- Port side plate of the tilting cradle that holds a drone's mast. Datum: the tilt axis; x forward, z up, y to port.
- Two bearing blocks, 72 mm long in x and 30 high, end at y = 57, centred on z = 90 and −80. Each has M6 threads at x = ±24 and a 5 mm dowel at x = 0.
- A 25 mm trunnion passes through on the axis. Its flange lies inside, with four M5 screws on a 21 mm radius at 45 degrees.
- Outside, a bush flange stands at y = 72.5 and a fixed plate at y = 74.
- Ram pin at x = −92.3, z = −118.2: a 14 mm spigot with an M8 screw. This plate's share is 1.3 kN.
- A cable bar ends at x = −48, z = −17, with an M6 thread.
- A worm runs along x at y = 49, z = 53: 33 mm across over 34 mm of length, 22 beyond. It turns in two bearing plates, which start at x = ±36, span z = 33 to 105 and reach y = 71.
- In a gust from ahead or astern this plate takes 1.65 kN from the upper block and 1.45 kN the other way from the lower, along x. In one from the side it takes about the same along y.
- Sea water. Trunnion, ram pin and screws are stainless steel; the cradle's zinc anode sits on the starboard plate. 20 a year.

Everything the cradle carries meets in this plate, so the holes must agree with each other. The outline is laser cut from 15 mm 6061-T6, and all holes are then made in one set-up, from outside. The plate is turned over for the worm's pockets. As drawn, its edges at x = ±36 touch the worm's bearing plates. A laser-cut edge can stand a few tenths proud, and would then hold those plates off the blocks. So from z = 30 up both edges must be milled back to x = ±35.8, in the same set-up as the holes. The plate is hard against the blocks at y = 57 and ends at y = 72, half a millimetre inside the bush.

Nothing may stand proud there. The M6 heads sink into 7 mm counterbores, and the ram pin's washer and screw into one 22 mm wide and 8.5 deep. The pin's spigot sits in a 14 mm hole, so the screw doesn't carry the ram.

The worm reaches y = 65.5, past the inner face. A pocket 9.5 mm deep clears its thread by 1 mm, and a 5 mm one clears its ends. That is the weakest section under the upper block: with the gust along x, 1.65 kN × 53 mm over about 7,600 mm³ is 11 MPa. A gust from the side is much harder on it. The plate then bends in an S between the blocks, with no moment about midway, at z = 5. At z = 62 the pockets leave about 565 mm³ the thin way, and 1.65 kN × 57 mm over that is 166 MPa. The alloy yields at 240, so it holds, but the pockets can't go deeper.

An arm runs down and aft to the ram pin. The plate is anodised against the sea. Beside stainless steel that isn't enough, as a scratch would pit, so it also relies on the zinc anode on the starboard plate. That works only through metal contact by way of screws and blocks: check it with a meter once the cradle is screwed together.

CAD program (build123d, mm):

```python
"""Port cradle plate, in side view about the tilt (fold) axis: x runs forward and y up, which is the brief's z.
z = 0 is the outer face, at the brief's y = 72, and z runs inboard. The four 5 mm holes round the trunnion are M5 threads."""

import math
from build123d import *

TRUNNION_D = 25
TRUNNION_SCREWS = 21
CRADLE_PLATE = 15
BLOCK_HALF, BLOCK, UPPER_BLOCK, LOWER_BLOCK = 36, 30, 90, -80  # heights of the blocks' middles over the fold axis
BLOCK_SCREWS = 24
CRANK = 150
FOLD_CRANK_ANGLE = 38
CRANK_SPIGOT = 14
CRANK_SINK_D = 22
CRANK_SINK = 8.5
CABLE_BAR = (-48, -17)
WORM_Z = 53
WORM_ROOM = ((2 * BLOCK_HALF + 16, 32, 5), (46, 32, 9.5))  # in the port plate: length, height, depth
CRADLE_ANODE = (0, 51)
Z = Vector(0, 0, 1)
UP = (Align.CENTER, Align.CENTER, Align.MIN)
SIDES = (1, -1)  # port, starboard


def frame(at, z=Z, x=None):
    return Location(Plane(Vector(at), x_dir=x, z_dir=z))


def polar(radius, angle):
    return radius * math.cos(math.radians(angle)), radius * math.sin(math.radians(angle))


def boss(at, way, d, length, mode=Mode.ADD):
    with Locations(frame(at, way)):
        Cylinder(d / 2, length, align=UP, mode=mode)


def hole(at, way, d, depth):
    boss(at, way, d, depth, Mode.SUBTRACT)


def lead_in(at, way, d, size=0.5):
    with Locations(frame(at, way)):
        Cone(d / 2 + size, d / 2, size, align=UP, mode=Mode.SUBTRACT)


def circles(points, d):
    with Locations(*points):
        Circle(d / 2, mode=Mode.SUBTRACT)


FOLD_PIN = polar(CRANK, -90 - FOLD_CRANK_ANGLE)
CRADLE_HOLES = [(side * BLOCK_SCREWS, z) for z in (UPPER_BLOCK, LOWER_BLOCK) for side in SIDES] + [CABLE_BAR]
TRUNNION_HOLES = [polar(TRUNNION_SCREWS, a) for a in (45, 135, 225, 315)]
side = 1

top, bottom = UPPER_BLOCK + BLOCK / 2, LOWER_BLOCK - BLOCK / 2
face, way = (0, Z) if side > 0 else (CRADLE_PLATE, -Z)
with BuildPart() as plate:
    with BuildSketch() as outline:
        Polygon((BLOCK_HALF, bottom), (BLOCK_HALF, top), (-BLOCK_HALF, top), (-BLOCK_HALF, 20), (-62, -8), (-116, -126), (-90, -142), (-30, bottom), align=None)
        fillet([v for v in outline.vertices() if v.Y < top and v.X < 0], 14)
        fillet([v for v in outline.vertices() if v.Y == top or v.X == BLOCK_HALF], 3)
        circles([(0, 0)], TRUNNION_D)
        circles(TRUNNION_HOLES, 5)
        circles(CRADLE_HOLES, 6.6)
        circles([(0, UPPER_BLOCK), (0, LOWER_BLOCK)], 5)
        circles([FOLD_PIN], CRANK_SPIGOT)
    extrude(amount=CRADLE_PLATE)
    for x, z in CRADLE_HOLES:
        hole((x, z, face), way, 11, 7)
    hole((*FOLD_PIN, face), way, CRANK_SINK_D, CRANK_SINK)
    lead_in((0, 0, face), way, TRUNNION_D)
    if side > 0:
        for length, high, depth in WORM_ROOM:
            with BuildSketch(Plane.XY.offset(CRADLE_PLATE)):
                with Locations((0, WORM_Z)):
                    RectangleRounded(length, high, 7)
            extrude(amount=-depth, mode=Mode.SUBTRACT)
    else:
        hole((*CRADLE_ANODE, 0), Z, 8, CRADLE_PLATE)

result = plate.part
```
